- Datum: the midpoint between two upright leg tubes.
- Job: tie the two tubes together near their lower ends, so that a two-legged support stays square.
- Neighbours: tubes 57 mm outside, 2 mm wall, axes at ±178 mm. The brace is welded to both.
- Room: the lowest 50 mm of each tube is slit and closed by a clamp, so the brace and its welds must stay above 55 mm from the tubes' lower ends.
- Load: a sideways push on the stand gives 25 N at each foot, 600 mm below the brace: 15 N m at each end. No vertical load.
- Environment: indoors, with coolant; coated after welding.
- Quantity: 6,000 a year.

The load is a small bending moment in the plane of the two legs, so the section stands upright. It is a 20 × 40 × 1.5 mm rectangular tube in S235. At 15 N m it sees about 9 N/mm², so the size is set by a good weld length on the legs more than by strength.

- The tube is sawn 302.6 mm long, and each end is coped to a 57 mm cylinder. It then seats on the leg tube all round, without a gap for the weld to fill.
- The 20 mm width is well under the leg's diameter, so the cope is shallow: 1.8 mm deep.
- A 4 mm hole in the underside lets the welding gas out, since both ends are closed by the welds. Facing down, it also keeps chips out.

The brace is powder coated together with the welded support.

The part in OpenSCAD (millimetres):

```openscad
// Brace. Rectangular tube along x, coped to the sleeves.

$fn = 192;

LEG_Y = 178;
SLEEVE_D = 57;
BRACE_W = 20;
BRACE_H = 40;
BRACE_WALL = 1.5;
BRACE_R = 3;
VENT = 4;  // lets the welding gas out of the brace

eps = 0.01;

module rounded_rect(w, h, r) {
    offset(r = r)
        square([w - 2 * r, h - 2 * r], center = true);
}

module tube(length) {
    rotate([90, 0, 90])
        linear_extrude(height = length, center = true)
            difference() {
                rounded_rect(BRACE_W, BRACE_H, BRACE_R);
                rounded_rect(BRACE_W - 2 * BRACE_WALL,
                             BRACE_H - 2 * BRACE_WALL,
                             BRACE_R - BRACE_WALL);
            }
}

difference() {
    // runs to the leg axes; the sleeves cut it to length
    tube(2 * LEG_Y);

    for (x = [-LEG_Y, LEG_Y])
        translate([x, 0, 0])
            cylinder(h = 2 * BRACE_H, d = SLEEVE_D, center = true);

    // vent in the underside
    translate([0, 0, -BRACE_H / 2 - eps])
        cylinder(h = 2 * BRACE_WALL + eps, d = VENT);
}
```
